Connect a pressure sensor to the suction chamber of a window cleaning robot. The chassis has a stub 3.2 mm across and 6 mm high, standing on a shoulder; take that shoulder as zero. The sensor hangs from a circuit board straight above, on the same axis. Its nipple, also 3.2 mm across, starts at 17 mm, and its body is at 24.5 mm.

The board is lowered on to the connection blind, so it must slip on with a light push and put no load on the sensor's solder joints, even when heights vary by a millimetre. The suction is at most 4 kPa. Damp air, 0 to 40 °C. One per robot, 60,000 a year.

Both ends are plain round stubs on one axis, so I drew a straight sleeve of soft silicone. It is moulded, because extruded hose, a stock item that only needs cutting, misses the blind fit. With a bore of 2.5 mm and 4.5 mm outside, the nipple is 0.7 mm wider than the bore and lands on the hose's end. Pushing it 5 mm in takes about 5 N, and the 16 mm of hose that stand free above the stub fold at about 3 N.

A bore of 2.5 mm stretches by 28% over the chassis's 3.2 mm stub. That seals 4 kPa without clips, and slips on by hand, since fingers can hold the sleeve there. Above the stub the bore widens to 4.2 mm, clear of the nipple. The wall there is 1.9 mm, 8 mm outside, ample against collapse at so little suction. That makes the sleeve ten times as stiff as the hose, so it folds only at about 30 N, yet it is soft enough to follow an offset of 1 mm with about 0.4 N.

The top 2 mm are a funnel that narrows from 6 to 4 mm, and catches a nipple that is up to 1.4 mm off the axis. Under it lies a lip, 0.5 mm thick with a 2.7 mm hole, which the nipple passes with about 1 N and which seals round it. The mould's core is drawn out through the lip, and stretches it by 56%; silicone bears several times that.

I made it 22 mm long. It stands on the chassis's shoulder, covers the whole 6 mm stub and takes in 5 mm of the sensor's nipple. The nipple ends 2.5 mm below the lip, and still 1.5 mm below it if the board sits 1 mm high. That length leaves 2.5 mm below the sensor's body, so once the nipple is in, even a board that sits 1 mm low doesn't push on the sleeve's end and load the solder.

The part in FreeCAD (millimetres):

```python
"""Vacuum tube."""

import FreeCAD as App
import Part
from FreeCAD import Vector

TUBE_D = 8
TUBE_BORE = 2.5
TUBE_Z = (16, 38)
STUB_H, ROOM_D = 6, 4.2  # above the chassis's stub the bore widens, clear of the sensor's nipple
FUNNEL_D, FUNNEL_H = (6, 4), 2  # mouth and end; it guides the nipple in, as the board is lowered blind
LIP_D, LIP_T = 2.7, 0.5  # the lip under the funnel seals round the nipple

outer = TUBE_D
inner = TUBE_BORE
length = TUBE_Z[1] - TUBE_Z[0]
funnel_z = length - FUNNEL_H
lip_z = funnel_z - LIP_T

piece = Part.makeCylinder(outer / 2, length)
piece = piece.cut(Part.makeCylinder(inner / 2, length))
piece = piece.cut(Part.makeCylinder(ROOM_D / 2, lip_z - STUB_H, Vector(0, 0, STUB_H)))
piece = piece.cut(Part.makeCylinder(LIP_D / 2, length - lip_z, Vector(0, 0, lip_z)))
piece = piece.cut(Part.makeCone(FUNNEL_D[1] / 2, FUNNEL_D[0] / 2, FUNNEL_H, Vector(0, 0, funnel_z)))

result = piece.removeSplitter()
Part.show(result)
```
